Ten free rollers of a mecanum wheel are held between two plates, one design turned over for the other side. From the wheel's axis and middle plane, the plate lies on a core at 4.5 mm, with four M4 bolts evenly spaced on a 45.25 mm circle and two 4.3 mm pegs on that circle, opposite each other, 45° from the nearest bolts and each in line with a roller's middle. A 32 mm hub passes through the centre. The rollers' middles lie at 40 mm radius, 36° apart, with axes at 45° to the wheel's, outboard ends leading anticlockwise as seen from outboard. Each roller and its washer end 20.5 mm from its middle, on a 3 mm axle with a clip at 22.7 mm. One roller may carry 93 N radially and 68 N along its axle. Nothing may pass the 48 mm rolling radius or stand more than 21 mm from the middle plane. Annual quantity: 12,000.

Each axle end needs a face square to it, on a slant, well away from the core. One piece of 1.6 mm S355 strip can do this: it is blanked, pierced and bent, and at 12,000 a year the press tools pay.

Ten arms, 15.2 mm wide, rise at 60° from 27.4 mm radius. A second bend of about 80° turns each into a tab square to its axle. The tab fills 20.8 to 22.4 mm along the axle, with 0.3 mm of play on either side, and its hole is 3.15 mm. The rounded tip stays 0.9 mm inside the rolling circle, which is little on soft floors.

Round reliefs between the arms keep the bends from tearing. The root is the weak spot: I estimate 330 MPa when a loaded wheel slips, against a yield of 355 MPa, still to be tested.

The 40 mm opening passes the hub, and lobes carry the bolt holes. Two 4.5 mm holes fit the pegs.

CAD program (CadQuery, mm):

```python
"""Right wheel plate."""

from math import acos, atan2, cos, degrees, hypot, pi, radians, sin, sqrt, tan
import cadquery as cq

GRID = 8
SMALL_HOLE = 4.1  # passes M4
PATTERN_R = GRID * sqrt(2)  # to the corners of a 16 mm square; the plate's bolts lie twice as far out
ROLLERS = 10
ROLLER_R = 40  # from the wheel's axis
ROLLER_SLANT = 45
ROLLER_L = 40
AXLE_D = 3
AXLE_WASHER_T = 0.5
END_PLAY = 0.3  # on both sides of each formed tab
CORE_W = 9
PEG_D = 4.3
PEG_ANGLES = (90, 270)
BOLT_R = 2 * PATTERN_R
PLATE_T, BEND_R = 1.6, 1.6
PLATE_OPENING, LOBE_D, LOBE_FILLET = 40, 8, 1.2
PEG_HOLE = PEG_D + 0.2
PLATE_FACE = CORE_W / 2 + PLATE_T
ARM_ROOT, ARM_W, ARM_RISE = 27.4, 15.2, 60
ARM_HEEL = 1.2  # straight part of the arm's slanted edge
NOTCH_BACK = 0.2  # the relief's centre lies this far inside the bend
TAB_FROM, TAB_TO, TAB_R = -0.8, 9.7, 4.2  # along the second bend, from the axle
TAB_HOLE = AXLE_D + 0.15
TAB_OUT = ROLLER_L / 2 + AXLE_WASHER_T + END_PLAY + PLATE_T


def roller_plane(k, hand):
    """z runs along roller k toward its outboard end, and x points away from the wheel's axis. hand: 1 right, -1 left."""
    angle, slant = (k - 0.5) * 2 * pi / ROLLERS, hand * radians(ROLLER_SLANT)
    radial = cq.Vector(cos(angle), sin(angle), 0)
    along = cq.Vector(-sin(angle) * sin(slant), cos(angle) * sin(slant), cos(slant))
    return cq.Plane(radial * ROLLER_R, xDir=radial, normal=along)


def arm_layout():
    """The outer faces of a right-hand plate's first arm."""
    roller, rise, outer = roller_plane(0, 1), radians(ARM_RISE), BEND_R + PLATE_T
    # from the end of the first bend, x up the slope
    slope = cq.Plane(
        (ARM_ROOT + BEND_R * sin(rise), 0, PLATE_FACE + BEND_R * (1 - cos(rise))),
        xDir=(cos(rise), 0, sin(rise)),
        normal=(-sin(rise), 0, cos(rise)),
    )
    axle = roller.origin + roller.zDir * TAB_OUT
    turn = acos(slope.zDir.dot(roller.zDir))  # angle of the second bend
    across = (roller.zDir - slope.zDir * cos(turn)).normalized()
    down = across * cos(turn) - slope.zDir * sin(turn)
    reach = (slope.origin - axle).dot(slope.zDir) / sin(turn)
    corner, setback = axle - down * reach, outer * tan(turn / 2)
    # from the start of the second bend, x across it, y = 0 abreast of the axle
    knee = cq.Plane(corner - across * setback, xDir=across, normal=slope.zDir)
    # from the end of the second bend
    tab = cq.Plane(corner + down * setback, xDir=down, normal=roller.zDir)
    return slope, knee, tab, degrees(turn), reach - setback


def slope_corners(slope, knee):
    ends = [slope.toLocalCoords(knee.toWorldCoords((0, y))) for y in (TAB_FROM, TAB_TO)]
    return [(0, -ARM_W / 2), (ARM_HEEL, -ARM_W / 2), *((p.x, p.y) for p in ends), (0, ARM_W / 2)]


def tab_corners(axle):
    """From the second bend to the round tip, the tip itself, and back to the bend."""
    def tangent(y, side):
        angle = atan2(y, -axle) - side * acos(TAB_R / hypot(axle, y))
        return axle + TAB_R * cos(angle), TAB_R * sin(angle)
    return [(0, TAB_FROM), tangent(TAB_FROM, -1), (axle + TAB_R, 0), tangent(TAB_TO, 1), (0, TAB_TO)]


def notch():
    """Centre and radius of the relief between the first arm and the second."""
    half = pi / ROLLERS
    x = ARM_ROOT - NOTCH_BACK
    return (x, x * tan(half)), x * tan(half) - ARM_W / 2


def plate_opening():
    return (
        cq.Sketch()
        .circle(PLATE_OPENING / 2)
        .parray(BOLT_R, 0, 360, 8)
        .circle(LOBE_D / 2, mode="s")
        .reset()
        .vertices()
        .fillet(LOBE_FILLET)
    )


def plate_arm():
    slope, knee, tab, turn, axle = arm_layout()
    start, leaves, tip, returns, end = tab_corners(axle)
    first_bend = (
        cq.Workplane("YZ", origin=(ARM_ROOT, 0, 0))
        .center(0, PLATE_FACE)
        .moveTo(0, -PLATE_T / 2)
        .rect(ARM_W, PLATE_T)
        .revolve(ARM_RISE, (0, BEND_R), (-1, BEND_R))
    )
    sloped = cq.Workplane(slope).polyline(slope_corners(slope, knee)).close().extrude(-PLATE_T)
    second_bend = (
        cq.Workplane(cq.Plane(knee.origin, xDir=knee.yDir, normal=knee.xDir))
        .moveTo((TAB_FROM + TAB_TO) / 2, -PLATE_T / 2)
        .rect(TAB_TO - TAB_FROM, PLATE_T)
        .revolve(turn, (0, -BEND_R - PLATE_T), (1, -BEND_R - PLATE_T))
    )
    end_tab = (
        cq.Workplane(tab)
        .moveTo(*start)
        .lineTo(*leaves)
        .threePointArc(tip, returns)
        .lineTo(*end)
        .close()
        .moveTo(axle, 0)
        .circle(TAB_HOLE / 2)
        .extrude(-PLATE_T)
    )
    return first_bend.union(sloped).union(second_bend).union(end_tab)


centre, radius = notch()
pitch = 2 * pi / ROLLERS
corner_r = ARM_ROOT / cos(pitch / 2)
corners = [(corner_r * cos((k + 0.5) * pitch), corner_r * sin((k + 0.5) * pitch)) for k in range(ROLLERS)]
relief = (
    cq.Workplane("XY", origin=(*centre, CORE_W / 2))
    .circle(radius)
    .extrude(PLATE_T)
    .polyline([
        (0, 0),
        (0, -radius),
        (PLATE_T, -radius),
        (PLATE_T * cos(pitch) - radius * sin(pitch), PLATE_T * sin(pitch) + radius * cos(pitch)),
        (-radius * sin(pitch), radius * cos(pitch)),
    ])
    .close()
    .extrude(PLATE_T)
)
opening = cq.Workplane("XY", origin=(0, 0, CORE_W / 2)).placeSketch(plate_opening()).extrude(PLATE_T)
arm = plate_arm()

plate = (
    cq.Workplane("XY", origin=(0, 0, CORE_W / 2))
    .polyline(corners)
    .close()
    .extrude(PLATE_T)
    .cut(opening)
    .polarArray(BOLT_R, 0, 360, 8)
    .circle(SMALL_HOLE / 2)
    .cutThruAll()
    .polarArray(BOLT_R, PEG_ANGLES[0], 360, len(PEG_ANGLES))
    .circle(PEG_HOLE / 2)
    .cutThruAll()
)
for k in range(ROLLERS):
    plate = plate.cut(relief.rotate((0, 0, 0), (0, 0, 1), k * 360 / ROLLERS))
for k in range(ROLLERS):
    plate = plate.union(arm.rotate((0, 0, 0), (0, 0, 1), k * 360 / ROLLERS))

result = plate
```
